Two hose pumps and a control box sit behind the tank of a spraying drone and need one common carrier.

Datum: ground, centre line, y to the rear; mm.

- Upper support: a 28 mm tube along x at y 165, z 446. Lower support: a 22 mm tube along x at y 138, z 244.5. Both have M5 cross holes at x ±28.
- Pumps: one on each side, shafts along x at y 190, z 315, heads outward from x ±50. Each motor is 48 in diameter and 45 long, with a 16 mm pilot, M4 threads at ±13 by ±13, and a shaft reaching 40 beyond its face. The motor faces lie at x ±48.
- Control box: 85 by 63, on the rear side, 3.5 mm screws from the front at x ±33, z 368 and 412.
- Load: under 1 kg and 2 N m per pump, with vibration.
- Crop chemicals, hosing down. 4,000 a year.

The two tubes settle the layout: the front of the upper one is at y 151 and the back of the lower one at y 149. A flat 2 mm sheet fits exactly between, touching both, so it needs no spacers or joggles.

From this web two ears bend rearward to carry the pumps at x ±50. It is one blank with two bends, laser-cut, so there is no stamping die to pay for. 5052-H32 takes the 3 mm inside bend without cracking and resists corrosion.

The ears are 96 mm apart inside. Once one motor is in, 51 mm remain, but a motor with its shaft is 85 mm long. I therefore open the pilot holes into slots toward the rear, and each motor slides in from behind; its four screws then hold it.

The web is 84 mm wide and reaches from z 232.5 to 458, which takes in all four M5 holes and the box's screws.

The model, in CadQuery:

```python
"""Pump bracket."""

import cadquery as cq

CLEAR = {3: 3.4, 4: 4.5, 5: 5.5, 6: 6.6, 8: 9}
PAN_CLEAR = 3.9


def mirrored(*spots):
    """Each place, and its twin on the other side of the middle."""
    return [(s * spot[0], *spot[1:]) for spot in spots for s in (1, -1)]


LEG_D = 28
HOOP_Z = 446
HOOP_Y = 165
BRACE_D = 22
BRACE_WALL = 1.5
BRACE_Z = 232
PUMP_X, PUMP_Y, PUMP_Z, BRACKET_T, BRACKET_BEND = 50, 190, 315, 2, 3
BRACKET_Y = HOOP_Y - LEG_D / 2 - BRACKET_T
CROSS_Z = BRACE_Z + BRACE_D / 2 + BRACE_WALL
BRACKET_BOLTS = mirrored((28, HOOP_Z), (28, CROSS_Z))
PUMP_PILOT = 16
PUMP_MOTOR_SCREWS = mirrored((13, 13), (13, -13))
SPRAY_Z = 390
SPRAY_SCREWS = mirrored((33, 22), (33, -22))

BRACKET_WEB, BRACKET_EAR, BRACKET_TIP = (CROSS_Z - 12, HOOP_Z + 12), 30, 27
BRACKET_FLAT = PUMP_X - BRACKET_T - BRACKET_BEND - 3

t, r, y = BRACKET_T, BRACKET_BEND, BRACKET_Y
depth = PUMP_Y + BRACKET_TIP - y

# the bent channel, with its two ears
inside = (
    cq.Workplane("XY", origin=(0, y + t, PUMP_Z))
    .box(2 * (PUMP_X - t), depth, 2 * BRACKET_EAR + 2, centered=(True, False, True))
    .edges("|Z and <Y")
    .fillet(r)
)
bracket = (
    cq.Workplane("XY", origin=(0, y, PUMP_Z))
    .box(2 * PUMP_X, depth, 2 * BRACKET_EAR, centered=(True, False, True))
    .edges("|Z and <Y")
    .fillet(r + t)
    .cut(inside)
    .edges("|X and >Y")
    .fillet(20)
)

# the web, with its bolt and spray screw holes
web = (
    cq.Workplane("XY", origin=(0, y, BRACKET_WEB[0]))
    .box(2 * BRACKET_FLAT, t, BRACKET_WEB[1] - BRACKET_WEB[0], centered=(True, False, False))
    .edges("|Y")
    .fillet(6)
)
back = cq.Workplane("XZ", origin=(0, y + t, 0))
bolts = back.pushPoints(BRACKET_BOLTS).circle(CLEAR[5] / 2).extrude(t)
spray = back.pushPoints([(a, b + SPRAY_Z) for a, b in SPRAY_SCREWS]).circle(PAN_CLEAR / 2).extrude(t)
bracket = bracket.union(web).cut(bolts).cut(spray)

# the open slot for the pump's pilot, and its motor screws, through both ears
slot = (
    cq.Workplane("XY", origin=(0, PUMP_Y - PUMP_PILOT / 2 - 0.2, PUMP_Z))
    .box(2 * PUMP_X, 40 + PUMP_PILOT / 2 + 0.2, PUMP_PILOT + 0.4, centered=(True, False, True))
    .edges("|X")
    .fillet(PUMP_PILOT / 2)
)
screws = (
    cq.Workplane("YZ", origin=(0, PUMP_Y, PUMP_Z))
    .pushPoints(PUMP_MOTOR_SCREWS)
    .circle(CLEAR[4] / 2)
    .extrude(PUMP_X, both=True)
)

result = bracket.cut(slot).cut(screws)
```
